- Lower cross rail in the flat back of a chest, hidden behind the back panel.
- Datums: its middle, its lower edge and its rear face.
- The rear posts' flanks are at ±396.3 mm. Each is bored for two 8 × 30 dowels, 28 and 52 mm above the lower edge and 12.5 mm ahead of the rear face.
- Two uprights stand on it at ±265. Each has two 8 × 30 dowels, 24 mm apart along the rail and 12.5 mm ahead of the rear face.
- A 4 mm dust bottom is screwed up into the lower edge at 0 and ±300, 12.5 mm ahead of the rear face, with 3.5 × 16 screws.
- A 4 mm back panel lies on the rear face and needs screwing down along it.
- A child on the corner of an open drawer can make one upright pull up with 370 N.
- Indoors; 1,500 a year.

This is a straight, hidden piece, so it is sawn from maple, drilled and left unpainted. It is 792.6 mm long and 25 mm thick, which centres the post dowels in its thickness.

The height is 65 mm. That leaves 9 mm of wood above the upper dowel hole and a deep section against the uprights' pull. Each upright stands 131 mm from a post, so the moment is at most 370 × 131 = 48 Nm. Counting only the 49 mm of height below the uprights' dowel holes, the stress is 48,000 / (25 × 49² / 6) = 4.8 MPa, which is low for maple.

All dowel holes are 16 mm deep. The back panel gets four 2.5 mm pilots at ±120 and ±360, halfway up the rear face and clear of the uprights' dowels.

CAD program (CadQuery, mm):

```python
"""Back bottom rail, drawn upside down: its lower edge is at z = 0 and its rear face at y = 12.5."""

from math import sqrt
import cadquery as cq

R = 447  # radius of the chest's half-round face
POST = 50
POST_R = sqrt(R**2 - (POST / 2) ** 2) - POST / 2  # a post's outer corners lie on the case's face
DECK_SCREW_X = (-300, 0, 300)
FRAME_T = 25
BACK_RAIL_H = 65
FRAME_X = POST_R - POST / 2
BACK_SCREW_X = (-360, -120, 120, 360)
BEARER_X = 254
BEARER_T = 22
UPRIGHT_X = BEARER_X + BEARER_T / 2
DOWEL = (8, 30)
DOWEL_ROOM = 1
DOWEL_PITCH = 24
BACK_DOWEL_Z = (28, 28 + DOWEL_PITCH)  # from the lower edge
PANEL_PILOT = 2.5
PILOT_DEPTH = {"deck": 20, "back": 16}
SIDES = (-1, 1)


def dowel_holes(plane, places, dowel=DOWEL):
    d, length = dowel
    return plane.pushPoints(places).circle(d / 2).extrude(length / 2 + DOWEL_ROOM, both=True)


rail = cq.Workplane("XY").box(2 * FRAME_X, FRAME_T, BACK_RAIL_H).translate((0, 0, -BACK_RAIL_H / 2))

for s in SIDES:
    end = cq.Workplane("YZ", origin=(s * FRAME_X, 0, 0))
    rail = rail.cut(dowel_holes(end, [(0, -z) for z in BACK_DOWEL_Z]))

inner_edge = cq.Workplane("XY", origin=(0, 0, -BACK_RAIL_H))
rail = rail.cut(
    dowel_holes(inner_edge, [(s * UPRIGHT_X + t * DOWEL_PITCH / 2, 0) for s in SIDES for t in SIDES])
)

deck_pilots = (
    cq.Workplane("XY")
    .pushPoints([(x, 0) for x in DECK_SCREW_X])
    .circle(PANEL_PILOT / 2)
    .extrude(-PILOT_DEPTH["deck"])
)
back_pilots = (
    cq.Workplane("XZ", origin=(0, FRAME_T / 2, -BACK_RAIL_H / 2))
    .pushPoints([(x, 0) for x in BACK_SCREW_X])
    .circle(PANEL_PILOT / 2)
    .extrude(PILOT_DEPTH["back"])
)
rail = rail.cut(deck_pilots).cut(back_pilots)

result = rail
```
